At the motor end of a mixer granulator's hood, one wall must give access to the switch box and let the chopper's motor out. With y from the bowl's axis and heights from the floor, it reaches from 240 to the deck's underside at 2012 and fits between sheets at y ±787, its front corner cut at 43° from 1834 up; the switch box, 800 mm wide and 340 to 1350 high, seals against its inside, and a door of 820 x 980 mm, about 22 kg, seals against its outside, centred 850 up. A hatch of 1290 x 600 mm centres 1660 up, with ten M6 screws round its rim and air slots over 1180 x 348 mm; the motor behind it has a 350 mm flange centred 1610 up and a terminal box up to 1865, the outside is washed, and 12 are needed a year.

Two large openings decide this wall. The one for the door is 770 x 930 mm, so the door laps it by 25 mm all round. At the sides, the box's edges land 15 mm outside the opening, and this rim serves both seals, the box's inside and the door's outside.

The upper opening is 1214 x 524 mm, from 1398 to 1922 mm high. The motor comes out with 37 mm to spare under its flange and 57 mm over its terminal box, and all the hatch's air slots lie inside the opening. Between the two openings a strip 83 mm high remains.

The wall is one flat 3 mm sheet of 304, laser-cut and brushed, which stands washing without paint. The hatch's screws go into ten M6 blind rivet nuts, countersunk so that its gasket lies flat; a thread in the sheet itself would have only three turns.

CAD program (CadQuery, mm):

```python
"""Far wall."""

from math import radians, tan
import cadquery as cq

RIVET_NUT = {5: 7, 6: 9, 8: 11, 10: 13}
RIVET_HEAD = 1.5
SKIN = 3
SKIN_BEND = 5
X_FAR = 1605
HALF = 790
Z_SKIRT = 240
Z_KNEE = 1835
Z_DECK = 2015
SLOPE = 43
Y_CREST = -HALF + (Z_DECK - Z_KNEE) / tan(radians(SLOPE))
PANEL_LAP = 38
PANEL_EDGE = (15, 20)
HATCH_W, HATCH_H, HATCH_Z, HATCH_PITCH = 1290, 600, 1660, 380  # the chopper and its motor come out through the far wall
DOOR_W = 820
DOOR_H = 980
DOOR_Z = 850
DOOR_LAP = 25


def opening(w, h, r, z):
    """A cutter with round corners, through the wall at that height."""
    return cq.Workplane("YZ", origin=(X_FAR, 0, z)).rect(w, h).extrude(-SKIN).edges("|X").fillet(r)


HATCH = cq.Workplane("YZ", origin=(X_FAR, 0, HATCH_Z))
HATCH_HOLES = [((k - 1.5) * HATCH_PITCH, s * (HATCH_H / 2 - PANEL_EDGE[1])) for s in (-1, 1) for k in range(4)]
HATCH_HOLES += [(s * (HATCH_W / 2 - PANEL_EDGE[0]), 0) for s in (-1, 1)]


def end_wall(x, foot):
    """An end wall, which lies inside front skin, deck and rear skin."""
    y, top = HALF - SKIN, Z_DECK - SKIN
    return (
        cq.Workplane("YZ", origin=(x, 0, 0))
        .polyline([
            (-y, foot),
            (y, foot),
            (y, top),
            (Y_CREST + SKIN * tan(radians(SLOPE / 2)), top),
            (-y, Z_KNEE - SKIN * tan(radians(45 - SLOPE / 2))),
        ])
        .close()
        .extrude(SKIN)
        .edges("|X and (not <Z)")
        .fillet(SKIN_BEND)
    )


wall = (
    end_wall(X_FAR - SKIN, Z_SKIRT)
    .cut(opening(DOOR_W - 2 * DOOR_LAP, DOOR_H - 2 * DOOR_LAP, 15, DOOR_Z))
    .cut(opening(HATCH_W - 2 * PANEL_LAP, HATCH_H - 2 * PANEL_LAP, 30, HATCH_Z))
    .copyWorkplane(HATCH)
    .pushPoints(HATCH_HOLES)
    .cskHole(RIVET_NUT[6], RIVET_NUT[6] + 2 * RIVET_HEAD, 90)
)

result = wall
```
